Seven rubber keys on a robot's base release its brakes in an emergency. If they are pressed by accident, an arm could sink. This part guards them in daily use. Datum: middle of the key field, on an upright steel plate.

- The keys reach 47 mm to either side and 13 mm up and down, and stand 3 mm out.
- The plate is 4 mm thick and can take M4 threads 61 mm to either side.
- Free room: 80 mm to either side, 30 mm up and down.
- Knocks from tools, feet and trolleys are likely.
- It must need a tool to remove. The keys have their own seals, and a second key has to be held for any brake to open.
- Oil mist and dust; 300 a year.

The keys seal themselves, so the cover has only to keep knocks off them. A hat bent from one strip of 1.5 mm DC01 does that with four bends and no welding. It is laser-cut, bent, tumbled and painted.

The strip is 50 mm wide and so reaches 12 mm past the keys above and below. Between its side walls there are 102.5 mm for a field of 94. The roof's underside stands 14.25 mm off the plate, 11 above the keys, so a dent doesn't press one.

Two feet take M4 screws 122 mm apart, far enough from the bends for their heads to sit flat. Top and bottom stay open. That lets dust fall through but would also admit a finger, which I accept because one key alone opens no brake.

The part in build123d (millimetres):

```python
"""Button cover, drawn lying on its feet: from the middle of the key field, x runs sideways, y up and z out of the plate."""

import math
from collections import namedtuple
from build123d import *

X, Y, Z, ORIGIN = Vector(1, 0, 0), Vector(0, 1, 0), Vector(0, 0, 1), Vector(0, 0, 0)
CUT = Mode.SUBTRACT
CLEARANCE = {3: 3.4, 4: 4.5, 5: 5.5, 6: 6.6, 8: 9, 10: 11, 12: 13.5, 16: 17.5, 20: 22}  # ISO 273 medium


def spot(axis, h, u=0, v=0):
    """The point at h along X, Y or Z; u and v are its two other coordinates in their order."""
    return Vector(h, u, v) if axis.X else Vector(u, h, v) if axis.Y else Vector(u, v, h)


def pair(at, along, apart):
    return [at + along * s * apart / 2 for s in (1, -1)]


def oblong(u0, u1, v0, v1, r=0):
    return [(u0, v0, r), (u1, v0, r), (u1, v1, r), (u0, v1, r)]


def outline(corners, place):
    """A face from corners (u, v) or (u, v, radius); place turns u and v into a point."""
    points, runs = [place(*c[:2]) for c in corners], []
    for k, (corner, p) in enumerate(zip(corners, points)):
        if len(corner) < 3 or not corner[2]:
            runs.append([p])
            continue
        back, on = (points[k - 1] - p).normalized(), (points[(k + 1) % len(points)] - p).normalized()
        half, r = math.acos(back.dot(on)) / 2, corner[2]
        runs.append([p + back * r / math.tan(half), p + (back + on).normalized() * (r / math.sin(half) - r), p + on * r / math.tan(half)])
    edges = []
    for run, following in zip(runs, runs[1:] + runs[:1]):
        if len(run) == 3:
            edges.append(Edge.make_three_point_arc(*run))
        if (following[0] - run[-1]).length > 1e-6:
            edges.append(Edge.make_line(run[-1], following[0]))
    return Face(Wire(edges))


def sketch(corners, axis, h):
    return outline(corners, lambda u, v: spot(axis, h, u, v))


def slab(corners, axis, start, end, edge=0, mode=Mode.ADD):
    """Extrudes an outline along X, Y or Z; edge rounds both rims."""
    with BuildPart(mode=Mode.PRIVATE) as feature:
        extrude(sketch(corners, axis, start), amount=end - start, dir=axis)
        if edge:
            rims = feature.edges().group_by(Axis(ORIGIN, axis))
            fillet(rims[0] + rims[-1], edge)
    add(feature.part, mode=mode)


def spin(profile, axis=Z, centre=ORIGIN, mode=Mode.ADD):
    """Revolves corners (r, h) or (r, h, radius) about X, Y or Z through the centre."""
    revolve(outline(profile, lambda r, h: centre + spot(axis, h, r)), Axis(centre, axis), mode=mode)


def rod(d, axis, start, end, centre=ORIGIN, mode=Mode.ADD):
    spin(oblong(0, d / 2, start, end), axis, centre, mode)


def holes_at(points, d):
    return [(*tuple(p)[:2], d) for p in points]


BUTTON_COVER_SCREWS = pair(ORIGIN, X, 122)
Strip = namedtuple("Strip", "path width thickness holes")
BUTTON_COVER_HALF = [(69, 0.75), (52, 0.75), (52, 15)]
BUTTON_COVER_STRIP = Strip([(-x, z) for x, z in BUTTON_COVER_HALF] + BUTTON_COVER_HALF[::-1], 50, 1.5, holes_at(BUTTON_COVER_SCREWS, CLEARANCE[4]))
strip = BUTTON_COVER_STRIP

t, points = strip.thickness, [Vector(*p[:2]) for p in strip.path]
radii = [(*p, t)[2] for p in strip.path]
ways = [(b - a).normalized() for a, b in zip(points, points[1:])]
sides = []
for side in (1, -1):
    corners = []
    for p, r, a, b in zip(points, radii, ways[:1] + ways, ways + ways[-1:]):
        q, turn = p + Z.cross(a + b) * side * t / 2 / (1 + a.dot(b)), a.cross(b).Z * side
        corners.append((q.X, q.Y, 0 if not turn else r if turn > 0 else r + t))
    sides += corners[::side]
with BuildPart() as part:
    slab(sides, Y, -strip.width / 2, strip.width / 2)
    for x, y, d in strip.holes:
        rod(d, Z, -1, max(p.Y for p in points) + t, Vector(x, y), CUT)

result = part.part
```
